Needed: the housing of a robot's tilting camera head, 40 a year. Datum: where tilt and pan axes cross; x forward, y left, z up.

- Tilt servo in the middle, 34 mm wide, top face at z 14.25, M2.5 threads at x −4 and −28, y ±6. Its yoke and screw heads reach y ±23. Lugs on the yoke, reaching 21 mm ahead of the tilt axis with their tops 1.5 mm above it, must catch the unpowered head 47° down.
- A fixed block, the pan mount, stands under the head on a crossbar. Its top is 48 mm below the tilt axis and it reaches 41 mm from the pan axis. Lower down, from 68 to 84 mm below the tilt axis, a gusset along the crossbar reaches 55 mm from the pan axis. The head tilts from −45° to +90° above it, but the controller allows no more than +35° while the zoom camera is over the crossbar.
- Zoom camera 78 × 46 × 49 mm, on the right, with two M2.5 threads 16 mm apart in its outer side.
- Thermal camera, a 26 mm cube, on the left, with two M2.5 threads 12 mm apart underneath. Above it a lamp, 14 mm across, reaches 20 mm in behind the front plate.
- Each camera goes in from the front, behind a screwed, sealed front plate; its cable leaves at the rear.
- Cameras 0.3 kg in all. Rain.

The two cameras differ in length, so each gets its own pod, joined by a bridge screwed on top of the servo. The bridge is 5 mm thick with two ribs 4 mm high, since it alone carries both pods. Its front lower edge, at x 11.25, is what the yoke's lugs catch.

The zoom pod is deep: its lower rear corner swings at 77 mm radius, well below the fixed block's top. Its inner wall therefore stands at y −42, outside the block's 41 mm. The gusset reaches 48 mm at the corner's lowest point, so over the crossbar only the controller's 35° limit keeps the pod off it. The thermal pod is short, and can sit close, at y 24, just clear of the yoke.

Sintered PA12 with 2 mm walls keeps the head light for its servo and needs no mould. It is built mouths up, so powder falls out when it is turned over.

Each mouth has a rim 6 mm wide, with a gasket groove 3.6 × 2 mm, and corner blocks with M3 inserts. Camera screws go in from outside through sunk holes. The front plates' screws stand inside the gaskets and the camera screws pass through the walls, so rain could creep in under all twelve heads if they were fitted dry. Each screw therefore goes in with a ring of silicone sealant under its head, and gets a new ring whenever it has been out. The rear walls have 13 mm cable holes. A 5 mm weep hole in each floor lets condensation out. Over a 2 mm hole surface tension could hold 4 × 0.072 / (1000 × 9.81 × 0.002) = 15 mm of water; over 5 mm it holds only 6 mm, and the 2 mm wall and the drop that hangs 2.5 mm below it take up most of that.

The model, in CadQuery:

```python
"""Head shell."""

import math
import cadquery as cq

HEAD_WAY_D = 13
SERVO = (46.5, 28.5, 34)
SERVO_AXIS = 11.25
SERVO_TAIL, SERVO_SIDE_XS, SERVO_SIDE_Z = SERVO[0] - SERVO_AXIS, (4, 28), 6
HEAD_WALL, FACE_T, BRIDGE_T, BRIDGE_RIB = 2, 2.5, 5, (3.5, 4)
ZOOM_SIDE, THERMAL_SIDE = -42, 24  # inner faces; the deep pod swings outside the pan mount
ZOOM_POD, ZOOM_CHAMFER = (-64, 57, 71, -43, 24), 4  # rear, front, width, bottom, top
THERMAL_POD = (-36, 36, 50, -30, 30)
ZOOM_Z = -9.5
ZOOM_SCREWS = (-8, 8)
ZOOM_SCREW_Z = 10
ZOOM_BLOCK = (78, 46, 49)
THERMAL_Z = -8
THERMAL_CORE = (26, 26)
FACE_SCREW_INSET = 8
MOUTH_RIM = (6, 4)
FACE_GROOVE = (3.6, 2)
WEEP_D = 5  # surface tension would keep water standing over a smaller hole
CLEAR = {2: 2.4, 2.5: 2.9, 3: 3.4, 4: 4.5, 5: 5.5, 8: 8.5}


def four(x, y, centre=(0, 0)):
    return [(centre[0] + a * x, centre[1] + b * y) for a in (-1, 1) for b in (-1, 1)]


def block(x0, x1, y0, y1, z0, z1):
    middle = ((x0 + x1) / 2, (y0 + y1) / 2, (z0 + z1) / 2)
    return cq.Workplane("XY").box(abs(x1 - x0), abs(y1 - y0), abs(z1 - z0)).translate(middle)


def drill(plane, origin, points, d, depth):
    """Round cutters from a workplane, along its normal where depth is positive."""
    return cq.Workplane(plane, origin=origin).pushPoints(points).circle(d / 2).extrude(depth)


SERVO_SIDE_HOLES = [(x, s * SERVO_SIDE_Z) for x in SERVO_SIDE_XS for s in (-1, 1)]


def pod_body(pod, x, y, length, inset=0.0):
    """A pod's outline drawn out forwards from x; the zoom pod's outer lower edge is chamfered."""
    half, low, top = pod[2] / 2 - inset, pod[3] + inset, pod[4] - inset
    corner = ZOOM_CHAMFER - 0.6 * inset if pod is ZOOM_POD else 1
    return (
        cq.Workplane("YZ", origin=(x, y, 0))
        .polyline([(corner - half, low), (half, low), (half, top), (-half, top), (-half, low + corner)])
        .close()
        .extrude(length)
        .edges("|X and >Z")
        .fillet(1.5)
    )


def pod_ring(pod, mouth, y, width, depth, middle=MOUTH_RIM[0] / 2):
    """A band round a pod's mouth, its middle so far inside the outline."""
    outside = pod_body(pod, mouth - depth, y, depth, middle - width / 2)
    return outside.cut(pod_body(pod, mouth - depth, y, depth, middle + width / 2))


ZOOM_Y, THERMAL_Y = ZOOM_SIDE - ZOOM_POD[2] / 2, THERMAL_SIDE + THERMAL_POD[2] / 2
ZOOM_SEAT = ZOOM_Y - ZOOM_BLOCK[1] / 2
ZOOM_FACE_SCREWS, THERMAL_FACE_SCREWS = (
    four(w / 2 - FACE_SCREW_INSET, (top - low) / 2 - FACE_SCREW_INSET, (0, (top + low) / 2))
    for _, _, w, low, top in (ZOOM_POD, THERMAL_POD)
)
PODS = [(ZOOM_POD, ZOOM_Y, ZOOM_FACE_SCREWS), (THERMAL_POD, THERMAL_Y, THERMAL_FACE_SCREWS)]
HEAD_CABLES = [(ZOOM_POD[0], ZOOM_Y, ZOOM_Z), (THERMAL_POD[0], THERMAL_Y, THERMAL_Z)]
BRIDGE_TOP, BRIDGE_SCREWS = SERVO[1] / 2 + BRIDGE_T, [(-x, y) for x, y in SERVO_SIDE_HOLES]
THERMAL_SCREWS = [(THERMAL_POD[1] - FACE_T - 8 - k * 12, THERMAL_Y) for k in (0, 1)]

# ribbed bridge over the tilt servo
shell = block(-SERVO_TAIL, SERVO_AXIS, ZOOM_SIDE - 1, THERMAL_SIDE + 1, SERVO[1] / 2, BRIDGE_TOP)
for x in (-SERVO_TAIL, SERVO_AXIS - BRIDGE_RIB[0]):
    shell = shell.union(
        block(x, x + BRIDGE_RIB[0], ZOOM_SIDE - 1, THERMAL_SIDE + 1, BRIDGE_TOP, BRIDGE_TOP + BRIDGE_RIB[1])
    )

for pod, y, screws in PODS:
    mouth = pod[1] - FACE_T
    shell = shell.union(pod_body(pod, pod[0], y, mouth - pod[0]))
    shell = shell.cut(pod_body(pod, pod[0] + HEAD_WALL, y, mouth - pod[0], HEAD_WALL))
    for a, z in screws:
        shell = shell.union(
            block(
                mouth - 9,
                mouth,
                y + a - math.copysign(3.5, a),
                y + math.copysign(pod[2] / 2 - 1.5, a),
                z - math.copysign(3.5, z),
                pod[4] - 1.5 if z > 0 else pod[3] + 1.5,
            )
        )
    shell = shell.union(pod_ring(pod, mouth, y, *MOUTH_RIM))
    shell = shell.cut(pod_ring(pod, mouth, y, *FACE_GROOVE))
    shell = shell.cut(drill("YZ", (mouth, y, 0), screws, 3 + 1, -7))
    shell = shell.cut(drill("XY", (0, 0, pod[3]), [(pod[0] + HEAD_WALL + WEEP_D, y)], WEEP_D, HEAD_WALL))

outer = ZOOM_SIDE - ZOOM_POD[2]
for z0, z1 in ((ZOOM_SCREW_Z - 4.5, ZOOM_SCREW_Z + 4.5), (ZOOM_Z - 18, ZOOM_Z - 15)):  # seats of the zoom block
    shell = shell.union(block(ZOOM_SCREWS[0] - 6, ZOOM_SCREWS[1] + 6, outer + 1, ZOOM_SEAT, z0, z1))
zoom_holes = [(x, ZOOM_SCREW_Z) for x in ZOOM_SCREWS]
shell = shell.cut(drill("XZ", (0, outer, 0), zoom_holes, 5.2, -(ZOOM_SEAT - 3 - outer)))
shell = shell.cut(drill("XZ", (0, outer, 0), zoom_holes, CLEAR[2.5], -(ZOOM_SEAT - outer)))

seat = THERMAL_Z - THERMAL_CORE[0] / 2
shell = shell.union(
    block(
        THERMAL_SCREWS[1][0] - 5,
        THERMAL_SCREWS[0][0] + 5,
        THERMAL_Y - 6,
        THERMAL_Y + 6,
        THERMAL_POD[3] + 1,
        seat,
    )
)  # seat of the thermal core
shell = shell.cut(drill("XY", (0, 0, THERMAL_POD[3]), THERMAL_SCREWS, 5.2, seat - 6 - THERMAL_POD[3]))
shell = shell.cut(drill("XY", (0, 0, seat), THERMAL_SCREWS, CLEAR[2.5], -10))
shell = shell.cut(drill("XY", (0, 0, BRIDGE_TOP), BRIDGE_SCREWS, CLEAR[2.5], -BRIDGE_T))
for point in HEAD_CABLES:
    shell = shell.cut(drill("YZ", point, [(0, 0)], HEAD_WAY_D, HEAD_WALL))

result = shell
```
